A push key on top of a robot vacuum passes a finger's press to a small switch below. Heights are from the plate between key and switch.

- Surround: a 21.5 mm hole. Its underside is at 3.0, its dished face at 4.9 and its outer edge at 6. The key must stand above the dish but below the edge.
- Below the surround, a room 26 mm wide is free down to the plate.
- Plate: a 9 mm hole on the key's axis.
- Switch: a 3.5 mm plunger with its top at 3.6 and a travel of 0.4. The switch's body begins 3.8 below the plate's face.
- The finger presses with about 2 N, often off centre. The switch must set the end of the stroke.
- The key may not fall out or rattle loose.
- Two per robot: 120,000 a year.

An off-centre push tilts a key that only rests on its plunger. This one grips it: a 6 mm stem passes through the plate, and its 3.6 mm bore slides over the 3.5 mm plunger, which three small ribs hold. The plunger's top meets the key's underside, so the push goes straight into the switch.

A plain bore of 3.45 mm, pressed on, is too tight to assemble. Its interference of 0.05 mm presses with about 10 MPa on 6.6 mm of plunger, or 73 mm²; at a friction of 0.2 the key needs about 150 N to go on, and a small switch like this bears about 30 N. The bore is therefore 3.6 mm, so that it slides on. A key that only slides would rattle in the 0.4 mm below the surround, so three ribs at the bore's closed end, each 0.3 mm wide and 1 mm long, narrow it there to 3.4 mm. The plunger crushes them: at 100 MPa at most on 0.9 mm², and the same friction, that takes no more than about 18 N. The bore's play lets the key tilt by at most 0.9°, or 0.18 mm at the flange's edge, which still clears the plate by 0.22 mm at the end of the stroke.

The cap is 21 mm across, 0.25 clear all round, with its top at 5.6 mm: above the dish and below the outer edge. The middle is sunk 0.3 mm to centre the finger.

A flange of 23.8 mm keeps the key in. It lies 0.4 mm below the surround and 0.8 mm above the plate. After the full 0.4 mm stroke 0.4 remains, so the switch is the stop. The stem, too, ends short of the switch's body.

The cap is hollow, with a 1.7 mm top, to limit sink marks. ABS in a two-plate mould suits the shape; the gate hides on the flange.

The part in CadQuery (millimetres):

```python
"""Key. Heights are from the floor under the robot: the plate's face lies at 76, the surround's outer edge at 82."""

import cadquery as cq

DRAFT = 1.0
PLATE_Z = 76.0
DECK_Z = 82.0
KEY_D = 21.0
KEY_TRAVEL = 0.4
KEY_FLANGE = (PLATE_Z + 2 * KEY_TRAVEL, DECK_Z - 3.4)  # floats on its switch, clear of surround and plate

top, r = DECK_Z - 0.4, KEY_D / 2
stem_length = top - 2 - (PLATE_Z - 3)

cap = (
    cq.Workplane("XZ")
    .polyline([
        (0, top - 0.3), (r - 1.6, top - 0.3), (r - 1.3, top), (r - 0.4, top), (r - 0.1, top - 0.4), (r, KEY_FLANGE[1]), (r + 1.4, KEY_FLANGE[1]),
        (r + 1.4, KEY_FLANGE[0]), (r - 1.2, KEY_FLANGE[0]), (r - 1.4, top - 2), (0, top - 2),
    ])
    .close()
    .revolve(360, (0, 0), (0, 1))
)

# the stem slides over the switch's plunger, which crushes three ribs at the bore's closed end and so sits without rattle
stem = (
    cq.Workplane("XY", origin=(0, 0, top - 2))
    .workplane(invert=True)
    .circle(6 / 2)
    .extrude(stem_length, taper=DRAFT)
)
bore = cq.Workplane("XY").workplane(offset=PLATE_Z - 3).circle(3.6 / 2).extrude(stem_length)
ribs = cq.Workplane("XY").workplane(offset=top - 3).polarArray(1.85, 0, 360, 3).rect(0.3, 0.3).extrude(1)

result = cap.union(stem).cut(bore).union(ribs)
```
